We need 11 million tapered rollers a year, 22 to a bearing, for car axles. All positions are along the roller's own axis, from the middle of its large end.

The roller runs between two conical raceways that meet at a point 131 mm away and leave room for 7.2 mm diameter at the large end. The outer raceway backs its whole side; the inner one only from 1.05 to 13.2 mm. The large end slides on a rib whose flat-sided face is 0.94° off square to the axis. Contact belongs 1.8 mm off the axis, in a band from 1.2 to 2.4 mm. At the other end a retaining rib starts at 13.95 mm and must not be touched.

The worst roller carries 14 kN across its side, and the raceways can tilt by a minute at each contact. Oil-lubricated, up to 120 °C.

At this volume the blank has to be cold headed from wire, so the shape is a plain tapered plug without undercuts. In 100Cr6 it is hardened, then the side is ground centreless and the large end ground on its own.

The raceways fix the taper: 3.6 in 131, or 1.57° a side. A length of 13.5 mm uses nearly all the room and leaves about 0.45 to the retaining rib.

A truly straight side would dig in where the inner raceway stops. This one is straight in the middle and falls away to 0.025 mm at the theoretical ends, about 9 microns at the raceway's edge near the large end. A minute of tilt over half the contact lifts that edge by only 6 mm × 0.00029 = 1.7 microns.

The large end is a sphere of 1.8 / sin 0.94° = 110 mm radius, which puts the contact where the rib wants it, with a thin converging gap for oil. Edge radii of 0.6 mm fill easily in the die and stay outside the rib's band.

The part in CadQuery (millimetres):

```python
"""Roller."""

import math
import cadquery as cq

ROLLER_D = 7.2
ROLLER_LENGTH = 13.5
ROLLER_EDGE = 0.6
CROWN = 0.025  # a roller's side is straight in the middle and drops this much at each end, to unload the raceways' edges
REACH = 131  # from the apex to the rollers' large ends
END_RADIUS = 110
TAPER = math.degrees(math.atan(ROLLER_D / 2 / REACH))


def roller_radius(along):
    """So far from the large end: the cone through the apex, less the crown."""
    return (REACH - along) * math.tan(math.radians(TAPER)) - CROWN * (2 * along / ROLLER_LENGTH - 1) ** 6


def roller_slope(along):
    """How fast the radius changes there."""
    return -math.tan(math.radians(TAPER)) - 12 * CROWN / ROLLER_LENGTH * (2 * along / ROLLER_LENGTH - 1) ** 5


def edge_centre(along):
    """The centre of an edge's rounding that touches the side there."""
    slope = roller_slope(along)
    reach = ROLLER_EDGE / math.hypot(1, slope)
    return roller_radius(along) - reach, along + reach * slope


def end_point(angle):
    """A point of the large end's arc, so far round from the axis."""
    return (END_RADIUS * math.sin(angle), END_RADIUS * (1 - math.cos(angle)))


# where the roundings meet the side, at the large end and at the small end
low, high = ROLLER_EDGE, ROLLER_LENGTH - ROLLER_EDGE
for _ in range(20):
    x, z = edge_centre(low)
    low += END_RADIUS - math.sqrt((END_RADIUS - ROLLER_EDGE) ** 2 - x**2) - z
    high += ROLLER_LENGTH - ROLLER_EDGE - edge_centre(high)[1]

end_angle = math.asin(edge_centre(low)[0] / (END_RADIUS - ROLLER_EDGE))
stations = [ROLLER_LENGTH * k / 12 for k in range(1, 12)] + [high]

result = (
    cq.Workplane("XZ")
    .moveTo(0, 0)
    .threePointArc(end_point(end_angle / 2), end_point(end_angle))
    .tangentArcPoint((roller_radius(low), low), relative=False)
    .spline(
        [(roller_radius(along), along) for along in stations],
        tangents=[(roller_slope(low), 1), (roller_slope(high), 1)],
        includeCurrent=True,
    )
    .tangentArcPoint((edge_centre(high)[0], ROLLER_LENGTH), relative=False)
    .lineTo(0, ROLLER_LENGTH)
    .close()
    .revolve(360, (0, 0, 0), (0, 1, 0))
)
```
